Plastic loop springs, 24 mm wide, are held to the flat faces of a pipeline tool's hull, and we need the piece that presses each end of a spring's foot down. Heights are from the flat. Two steel sleeves, 5 mm in diameter and 13 mm apart across the foot, stop the squeeze at 2.7 mm; M3 countersunk screws go through them. Midway between them, some positions have a cable fitting 5.8 mm wide and 2.4 mm high that must not be loaded. The sensor above has four screw tips at 19.2 mm when free, 40 mm apart along the pipe and 16 mm across it, midway between two of these pieces whose centres are 50 mm apart. They should land on this piece after more than 11 and less than 13 mm of inward travel. A caught sensor can drag on the spring with about 1.6 kN along the pipe before the spring tears. The line carries water or fuel. We use 240 a year.

Thickness comes from the stop. The piece starts at 2.7 mm, on the sleeves, and 4 mm of metal puts its top at 6.7 mm. The screw tips then land after 19.2 − 6.7 = 12.5 mm. The inner edges of the two bars are 50 − 10 = 40 mm apart, right under the tips' centres, so half of each tip lands. When a sensor trails along the pipe, one pair of tips lands more fully and the other less, or not at all.

It is a plain bar of 316, 10 mm along the pipe and 24 mm across, as wide as the spring. Both screw heads are countersunk flush, 13 mm apart, so the landing face stays clear. Seated on its sleeves, the bar passes 0.3 mm above the cable fitting.

If one bar took the whole 1.6 kN, each of its screws would see 800 N, or about 160 MPa in shear. The two long lower edges have 0.5 mm chamfers, because the spring bends away there and a sharp edge would cut it.

The bar is milled and drilled from flat stock, then turned over to be faced and chamfered.

The model, in CadQuery:

```python
"""Clamp bar. z = 0 is its underside, 2.7 mm above the flat; x runs along the pipe."""

import cadquery as cq

CLEAR = {2.2: 2.5, 3: 3.4, 4: 4.5}
SUNK_HEAD = {3: 6.8, 4: 9.1}  # countersinks for ISO 10642
EDGE = 0.5  # chamfer
BAR = (10, 24, 4)
BAR_SCREWS = 13

bar = (
    cq.Workplane("XY")
    .box(*BAR, centered=(True, True, False))
    .edges("|Y and <Z")
    .chamfer(EDGE)
    .faces(">Z")
    .workplane(origin=(0, 0, BAR[2]))
    .rarray(1, BAR_SCREWS, 1, 2)
    .cskHole(CLEAR[3], SUNK_HEAD[3], 90)
)

result = bar
```
